Upright mounting wall for the electrics of a cleaning robot; it also braces the tower it stands in. Sizes in mm; y from the middle, z above ground.
- Fits between tower sides at y ±122 and under a shelf at z 695.2. The frame's top lies at z 340.
- Two sheet knees bear on its front face and bring the sensor mast's load.
- All devices are screwed on from the rear:
  - two drivers, M4 at y -113 and 37, z 532 and 636
  - main fuse, M4 at y 60 and 104, z 532
  - branch fuse and contactor, M4 at y 53 and 111, z 584 and 636
  - circuit board 170 × 110 centred on z 416, on M3 pillars 160 × 100 apart
  - splash guard pillars, M4 at y ±114, z 360 and 488
- Looms come through from the front on both sides of the board.
- The front can't be reached once built. 1,000 a year.

With no access to the front, every device must screw into the panel itself. In 4.76 mm S235 an M4 thread gets nearly seven turns, so there are no nuts or inserts. The same thickness gives the knees a solid face and is easy to weld to the sides and shelf. The panel is laser cut flat, tapped for M3 and M4, and powder coated with the tower, with its threads plugged to keep the powder out.

It fills the full 244 mm between the sides, which makes it the tower's cross brace. The lower edge stops at z 352, 12 mm above the frame, so spilt water passes beneath instead of standing against it.

The looms pass through two upright windows, 22 × 104 mm, whose inner edges lie 7 mm outside the board. They leave 8 mm of steel to the tower side, and stop 12 mm short of the splash guard's screws above and below. Their 10 mm corners let edge trim follow the cut.

The model, in FreeCAD:

```python
"""Panel, drawn flat: x here is y in the robot, y here is z above ground, and z here runs forward from the panel's rear face."""

import FreeCAD as App
import Part
from FreeCAD import Vector

SIDES = (-1, 1)
PLATE = 4.76
DRUM_BOTTOM = 700
SLOT_CORNER = 10
TOWER_Y = 122
SHELF_Z = DRUM_BOTTOM - PLATE
PANEL_LOW = 352
PANEL_WAYS = [(*sorted((side * 92, side * 114)), 372, 476) for side in SIDES]
SPLASH_SCREWS = [(side * 114, z) for side in SIDES for z in (360, 488)]
BOARD_Z = 416
BOARD_HOLES = (160, 100)
DRIVER_SIZE = (136, 90, 30)
DRIVER_Y = -38
DRIVER_ZS = (532, 636)
CONTACTOR_SIZE, FUSE_SIZE, SWITCHGEAR_Y = (44, 60, 48), (30, 64, 26), 82
BRANCH_SIZE = (44, 24, 20)
BRANCH_Z = 584
EAR = (7, 2.5)  # reach to the screw and thickness of the ears on bought boxes


def pierce(spots, diameter):
    """Round holes through the plate."""
    return [Part.makeCylinder(diameter / 2, PLATE, Vector(x, y, 0)) for x, y in spots]


def cut_out(x0, x1, y0, y1, radius):
    """A window through the plate."""
    window = Part.makeBox(x1 - x0, y1 - y0, PLATE, Vector(x0, y0, 0))
    uprights = [e for e in window.Edges if abs(e.CenterOfMass.z - PLATE / 2) < 1e-6]
    return window.makeFillet(radius, uprights)


def grid(long, wide, x=0, y=0):
    return [(x + way * long / 2, y + side * wide / 2) for way in SIDES for side in SIDES]


def ear_spots(size):
    """The screws of a bought box, in its own plane."""
    return [(side * (size[0] / 2 + EAR[0]), 0) for side in SIDES]


def panel_boxes():
    return [*[((DRIVER_Y, z), DRIVER_SIZE) for z in DRIVER_ZS], ((SWITCHGEAR_Y, DRIVER_ZS[0]), FUSE_SIZE), ((SWITCHGEAR_Y, DRIVER_ZS[1]), CONTACTOR_SIZE), ((SWITCHGEAR_Y, BRANCH_Z), BRANCH_SIZE)]


def panel_screw_spots():
    return [(y + dx, z) for (y, z), size in panel_boxes() for dx, dy in ear_spots(size)]


panel = Part.makeBox(2 * TOWER_Y, SHELF_Z - PANEL_LOW, PLATE, Vector(-TOWER_Y, PANEL_LOW, 0))
cuts = pierce(panel_screw_spots() + SPLASH_SCREWS, 4)
cuts += pierce(grid(*BOARD_HOLES, 0, BOARD_Z), 3)
for way in PANEL_WAYS:
    cuts.append(cut_out(*way, SLOT_CORNER))

result = panel.cut(cuts)
Part.show(result)
```
